Each track frame of our snow vehicle has two side plates, with their inner faces 67.0 mm apart. Something must tie them together over the rear wheels. Measure from the rear bogie's pivot axis, in mm.

M4 screws come through both plates at 15 behind and 14 above, 90.5 behind and 39 above, and 66 behind and 10.5 below.

The part is also the bogie's upper stop. Two rocker plates, 16 to 19 each side of the middle, come to rest flat against a plane that rises rearward at 18 degrees and passes 17.0 from the pivot. They touch it between 28 and 62 from the pivot, with up to 14 N m. Their screw heads reach 22 from the middle.

The track's upper run passes above. Its guide horns, 12.7 each side of the middle, arrive from the rear and must not catch. The sprocket, radius 42.5, turns about a point 167 behind and 50.5 above. Wet snow; two a vehicle, 500 a year.

A channel answers both jobs: its deck is the stop, and its two flanges are the ties. I fold it from 1.52 mm 5052 aluminium, cut by laser and powder coated.

The deck slopes at 18 degrees with its underside 17 mm from the pivot, so the rockers land flat on it. 14 N m at the middle of their contact, 45 mm out, is about 310 N on two plates. The flanges stand only some 14 mm outboard of these, so the deck bends over a short arm.

Each flange has three holes for clinch nuts, as nobody can hold a nut inside the closed frame. It narrows toward the lowest screw, and clears the rocker's screw heads by almost 10 mm.

The horns would butt against a square rear edge. There the deck ends in a lip 32 mm wide, turned down by 7 mm over 9 mm, that leads them up. Its tip stays almost 10 mm from the sprocket.

CAD program (FreeCAD, mm):

```python
"""Frame bridge. Ties the two skirts (the frame's side plates) together over the rear wheel.
x = 0 is the middle of the track frame, y runs forward and z up; the rear bogie's pivot axis lies at y = -122, z = 89.5."""

import math
import FreeCAD as App
import Part
from FreeCAD import Vector

SKIN = 1.52
M4_CLINCH = 5.4
SKIRT_X = 35
FRAME_IN = SKIRT_X - SKIN
SKIRT_TOP = 105.5
SKIRT_KINK_Y = -117.5
SKIRT_RISE = 18
BRIDGE_SCREWS = [(-137, 103.5), (-212.5, 128.5), (-188, 79)]
BRIDGE_END, BRIDGE_RAMP = -228, (16, 9, 7)  # half width, length and fall of the lip that leads the track's horns onto the bridge
BRIDGE_LIFT = 2


def tan(degrees):
    return math.tan(math.radians(degrees))


def rise(y):
    """Height of the track frame's rising rear end."""
    return SKIRT_TOP + (SKIRT_KINK_Y - y) * tan(SKIRT_RISE)


def at_x(x, outline):
    return [(x, y, z) for y, z in outline]


def both_sides(half):
    """A symmetric outline from its right half."""
    return [*half, *[(-x, *rest) for x, *rest in reversed(half)]]


def polygon(points):
    return Part.Face(Part.makePolygon([*points, points[0]]))


def fold(thickness, metal, *outlines):
    """Folded sheet, from the sharp-cornered outlines of one of its skins. The metal lies on that side of the first outline;
    each later one begins with the stretch of an earlier edge from which it is bent."""
    faces = [[Vector(*p) for p in outline] for outline in outlines]
    winding = [sum((a.cross(b) for a, b in zip(f, f[1:] + f[:1])), Vector()).normalize() for f in faces]
    inward = [winding[0] * math.copysign(1, winding[0].dot(Vector(*metal)))]
    setbacks, bends = [{} for _ in faces], []

    def edge(i, k):
        a, b = faces[i][k], faces[i][(k + 1) % len(faces[i])]
        return a, b, winding[i].cross(b - a).normalize()

    def holds(i, k, point):
        a, b, _ = edge(i, k)
        return (point - a).Length + (b - point).Length - (b - a).Length < 1e-7

    for j, face in enumerate(faces[1:], 1):
        i, k = next((i, k) for i in range(j) for k in range(len(faces[i])) if holds(i, k, face[0]) and holds(i, k, face[1]))
        out, onward = edge(i, k)[2] * -1, edge(j, 0)[2]
        angle = math.atan2(onward.dot(inward[i]), onward.dot(out))
        radius = thickness * (2 if angle > 0 else 1)
        setbacks[i][k] = setbacks[j][0] = radius * math.tan(abs(angle) / 2)
        inward.append(inward[i] * math.cos(angle) - out * math.sin(angle))
        bends.append((i, k, j, out, math.copysign(radius, angle), abs(angle)))

    def corner(i, k):
        before = (k - 1) % len(faces[i])
        (s, u), (t, v) = ((setbacks[i].get(e, 0), edge(i, e)[2]) for e in (before, k))
        cosine = u.dot(v) if s and t else 0
        return faces[i][k] + (u * (s - t * cosine) + v * (t - s * cosine)) * (1 / (1 - cosine ** 2))

    flats = [[corner(i, k) for k in range(len(face))] for i, face in enumerate(faces)]
    parts = [polygon(flat).extrude(way * thickness) for flat, way in zip(flats, inward)]
    for i, k, j, out, radius, angle in bends:
        start, along = flats[i][k], out.cross(inward[i] * radius).normalize()
        stations = sorted((p - start).dot(along) for p in (start, flats[i][(k + 1) % len(flats[i])], *flats[j][:2]))
        a, b = (start + along * s for s in stations[1:3])
        section = polygon([a, b, b + inward[i] * thickness, a + inward[i] * thickness])
        parts.append(section.revolve(a + inward[i] * radius, along, math.degrees(angle)))
    return parts[0].multiFuse(parts[1:]).removeSplitter()


deck = [(y, rise(y) + BRIDGE_LIFT) for y in (SKIRT_KINK_Y - 3, BRIDGE_END)]
(half, length, fall), (y, z) = BRIDGE_RAMP, deck[1]
ramp = [(-half, y, z), (half, y, z), (half, y - length, z - fall), (-half, y - length, z - fall)]
flange = [*[(y, rise(y) + BRIDGE_LIFT) for y in (-124, -220)], (-220, 122), (-194, 72), (-182, 72), (-133, 97.5)]
bridge = fold(SKIN, (0, 0, -1), both_sides(at_x(FRAME_IN, deck)), ramp, at_x(FRAME_IN, flange), at_x(-FRAME_IN, flange))
holes = [Part.makeCylinder(M4_CLINCH / 2, 2 * SKIRT_X, Vector(-SKIRT_X, y, z), Vector(1, 0, 0)) for y, z in BRIDGE_SCREWS]
bridge = bridge.cut(holes)

result = bridge
Part.show(result)
```
